Housing for a robot arm joint: it holds motor and reducer, and carries the next link on a side port. Sixty a year; tooling money is short.

Datum: where the output axis z and the port axis x cross.
- Motor case: an 88 mm barrel behind a 110 mm flange, whose rear face sits at z = 35. Twelve M4 screws on a 102 mm circle come from the output side, through reducer and flange.
- Output seal: 112 mm outside, 6 mm wide. The turning part beyond it starts at z = 68.
- Port: it ends at x = 72.5 and is 116 mm outside. It takes a 104 mm spigot, 12 mm deep, held by eight radial M4 countersunk screws 5.5 mm from the end.
- Rear cover: 120 mm across. Its joint plane crosses the axis at z = −48 and leans 15°, further back on the port side. Three M3 screws hold it to pillars on the motor case, not to the housing.
- Wires pass from the rear to the port.

Peak torque 200 N m; IP54.

The shape is a hollow tee with two blended barrels. Milled from solid it would be mostly chips, and a die is out of reach, so it is sand cast in A356 and machined at its seats.

The main barrel is 120 mm outside with 5 mm walls. Strength doesn't set them: at the port's socket, 116 mm over 104, 200 N m gives under 5 MPa in bending.

An inner ring from z = 26 to 35 carries the motor flange. Its bore of 88.2 mm lets the barrel through, and its 9 mm of depth takes the twelve M4 threads. The seal seat has a lead-in, and the output face stops at z = 67, 1 mm short of the turning part.

The port has a radius of 58 mm. The slanted rim reaches z = −64 on that side, so it clears the port, and on the far side it opens the rear for access.

CAD program (build123d, mm):

```python
"""Large housing."""

from functools import cache
from math import cos, radians, sin
from types import SimpleNamespace as Sizes
from build123d import *

CLEAR = {3: 3.4, 4: 4.5, 5: 5.5, 6: 6.6, 6.35: 7, 8: 9, 10: 11, 12: 13}
SINK = 2.24  # ISO 10642 head over thread diameter
SEAM_GAP = 1
RIM_SLANT = 15
SCREW_SUNK = 0.3
WAVE = Sizes(room=1.3, high=1.6)  # a wave washer preloads the motor's bearings through the rear one, whose outer ring slides
LARGE = Sizes(name="Large", d=120, wall=5, out=68, side=72.5, port=116, rim=-48, top=-78, edge=7, blend=4,
              socket=104, throat=100, spigot=12, band=10.5, seam_screw=4, seam_long=12, seam_at=5.5, screws=8,
              # the inside, from the reducer to the cap
              ring=(26, 35), reducer=(41, 56), reducer_circle=102, reducer_long=30, output=92, output_circle=77, flex=61,
              reducer_screws=12, output_screws=16, output_start=11.25, input_pilot=90, output_pilot=68,
              web=6, output_long=12, case=88, pillar_circle=82, stator=(76, 46, 0, 29), case_end=-4.5, plate=5.5,
              seal=(112, 6), wave=(31, 36.5, 0.4), preload=55,
              bearing=(25, 37, 7), lip=1.5, shaft_bore=18, shaft_end=24, flats=22.4, rotor_seat=30, bush=(17, 19, 8),
              brake=(70, 16, 3), pillar=22, code=56, code_track=24.3, tube=(17, 14), board=88, board_hole=20,
              lead=(34.5, 4.2), lead_slot=6, wire=3.3, plug=(5.5, 7), plug_hole=2.4, twins_at=36.5, motor_at=39,
              rated=87, peak=200, speed=150)
SMALL = Sizes(name="Small", d=78, wall=4, out=53, side=49.5, port=75, rim=-33, top=-56, edge=5, blend=3,
              socket=66, throat=62, spigot=9, band=8, seam_screw=3, seam_long=10, seam_at=4, screws=8,
              # the inside, from the reducer to the cap
              ring=(20, 27), reducer=(32, 44), reducer_circle=64, reducer_long=25, output=54, output_circle=44, flex=36,
              reducer_screws=8, output_screws=8, output_start=0, input_pilot=48, output_pilot=38,
              web=4, output_long=10, case=58, pillar_circle=52, stator=(46, 27, 4, 23), case_end=-0.5, plate=3.5,
              seal=(72, 4), wave=(21, 25.5, 0.3), preload=35,
              bearing=(17, 26, 5), lip=1, shaft_bore=11, shaft_end=16.4, flats=15.2, rotor_seat=21, bush=(10, 12, 6),
              brake=(44, 11, 2), pillar=18, code=30, code_track=11.24, tube=(10, 8), board=59, board_hole=12,
              lead=(20.2, 2.5), lead_slot=4, wire=2.2, plug=(4, 6), plug_hole=1.5, twins_at=22, motor_at=25,
              rated=10, peak=35, speed=180)
TOP_PILLAR = 18
BOARD_T = 1.6
PILOT, PILOT_PLAY = 3, 0.3  # depth of the reducer's two centring recesses, and the room at their floors
CODE = Sizes(gap=1.3, thick=2, hub=5, wall=4, lip=1, screw_angle=160)
for m in (LARGE, SMALL):
    m.bore, m.face = m.d - 2 * m.wall, m.out - SEAM_GAP
    m.front_bearing = m.reducer[0] - m.lip - m.bearing[2]
    m.plate_back = m.case_end - m.plate
    m.rear_bearing = m.plate_back + m.lip + WAVE.room
    m.seal_seat = m.face - 0.5 - m.seal[1]
    m.pillar_foot = m.plate_back - m.brake[2]
    m.board_front = m.pillar_foot - m.pillar
    m.board_back = m.board_front - BOARD_T
    m.shaft_back = m.board_front + CODE.gap + CODE.thick
    m.tube_end = m.board_back - CODE.gap - CODE.thick - CODE.hub
    m.tube_seat, m.flange_foot = m.tube[0] + 1, m.face - PILOT + PILOT_PLAY
    m.cap_foot = m.board_back - TOP_PILLAR


def section(*corners):
    """Half section for a revolve about Z, from corners (diameter, z) or (diameter, z, chamfer)."""
    spots, points = [Vector(c[0] / 2, c[1]) for c in corners], []
    for k, corner in enumerate(corners):
        here, neighbours = spots[k], (spots[k - 1], spots[(k + 1) % len(spots)])
        points += [here + (other - here).normalized() * corner[2] for other in neighbours] if len(corner) > 2 else [here]
    with BuildSketch(Plane.XZ) as half:
        Polygon(*points, align=None)
    return half.sketch


@cache
def cutter(*corners):
    with BuildPart() as tool:
        revolve(section(*corners), Axis.Z)
    return tool.part


def drilled(d, depth):
    """A flat-ended hole down from each location."""
    add(cutter((0, 1), (d, 1), (d, -depth), (0, -depth)), mode=Mode.SUBTRACT)


def countersunk(d, depth, sunk=0, bore=None):
    """A hole for an ISO 10642 screw, whose head lies sunk below each location; bore is given where it also takes a spigot."""
    head, hole = SINK * d, bore or CLEAR[d]
    add(cutter((0, 1), (head + 2 * sunk + 2, 1), (hole, (hole - head) / 2 - sunk), (hole, -depth), (0, -depth)), mode=Mode.SUBTRACT)


def polar(radius, angle, centre=(0, 0)):
    return centre[0] + radius * cos(radians(angle)), centre[1] + radius * sin(radians(angle))


def bolt_circle(d, count, z=0, start=0):
    return [Pos(*polar(d / 2, start + 360 * k / count), z) for k in range(count)]


def seam_screws(m, diameter):
    """The radial screws of a seam, on that diameter; the seam's z points into the port."""
    return [Rot(0, 0, 180 / m.screws * (2 * k + 1)) * Pos(diameter / 2, 0, m.seam_at) * Rot(0, 90, 0) for k in range(m.screws)]


def port_seam(m):
    return Pos(m.side, 0, 0) * Rot(0, -90, 0)


def slanted(z, angle):
    """A plane of the cap, which leans away from the side port."""
    return Plane(Pos(0, 0, z) * Rot(0, angle, 0))


FROM_ZERO = (Align.CENTER, Align.CENTER, Align.MIN)
TO_ZERO = (Align.CENTER, Align.CENTER, Align.MAX)


def tee(m, stock=0):
    """The outside of a joint housing, with stock on its three ends."""
    with BuildPart() as outside:
        with Locations((0, 0, m.face + stock)):
            Cylinder(m.d / 2, 2 * m.d, align=TO_ZERO)
        Cylinder(m.port / 2, m.side + stock, rotation=(0, 90, 0), align=FROM_ZERO)
        fillet([e for e in outside.edges() if e.geom_type not in (GeomType.LINE, GeomType.CIRCLE)], m.blend)
        split(bisect_by=slanted(m.rim - stock, RIM_SLANT))
    return outside.part


def housing_room(m, stock=0, beyond=1):
    """The room inside a housing: main bore and port, less the ring that carries the reducer."""
    bore, ring = m.bore - 2 * stock, m.case + 0.2 - 2 * stock
    inner, shoulder = m.port - 2 * m.wall, m.side - m.spigot
    with BuildPart() as room:
        revolve(section((0, m.rim - m.d / 4 - beyond), (m.bore, m.rim - m.d / 4 - beyond), (m.bore, m.ring[0]), (bore + 0.2, m.ring[0]),
                        (bore + 0.2, m.face + beyond), (0, m.face + beyond)), Axis.Z)
        with Locations(Rot(0, 90, 0)):
            add(cutter((0, 0), (inner, 0), (inner, shoulder - 12), (m.throat, shoulder - 4), (m.throat, m.side + beyond), (0, m.side + beyond)))
        revolve(section((ring, m.ring[0] + 0.5), (m.bore + 2, m.ring[0] - 0.5), (m.bore + 2, m.ring[1]), (m.bore, m.ring[1]),
                        (m.bore - 1, m.ring[1] + 1.5 * stock), (ring, m.ring[1] + stock)), Axis.Z, mode=Mode.SUBTRACT)
    return room.part


def port(m, seam):
    """The socket at a seam, which takes the spigot of the piece joined there, and the holes for its radial screws."""
    with Locations(seam):
        add(cutter((0, -1), (m.socket + 3, -1), (m.socket, 0.5), (m.socket, m.spigot), (0, m.spigot)), mode=Mode.SUBTRACT)
    with Locations(*[seam * place for place in seam_screws(m, m.port)]):
        countersunk(m.seam_screw, (m.port - m.socket) / 2 + 1, SCREW_SUNK)


def housing(m):
    with BuildPart() as casting:
        add(tee(m))
        add(housing_room(m), mode=Mode.SUBTRACT)
        add(cutter((0, m.face + 1), (m.seal[0] + 1.6, m.face + 1), (m.seal[0], m.face - 0.5), (m.seal[0], m.seal_seat), (0, m.seal_seat)), mode=Mode.SUBTRACT)
        port(m, port_seam(m))
        with Locations(*bolt_circle(m.reducer_circle, m.reducer_screws, m.ring[1])):
            drilled(m.seam_screw, m.ring[1] - m.ring[0] + 0.5)
    return casting.part


@cache
def make_large_housing():
    return housing(LARGE)


result = make_large_housing()
```
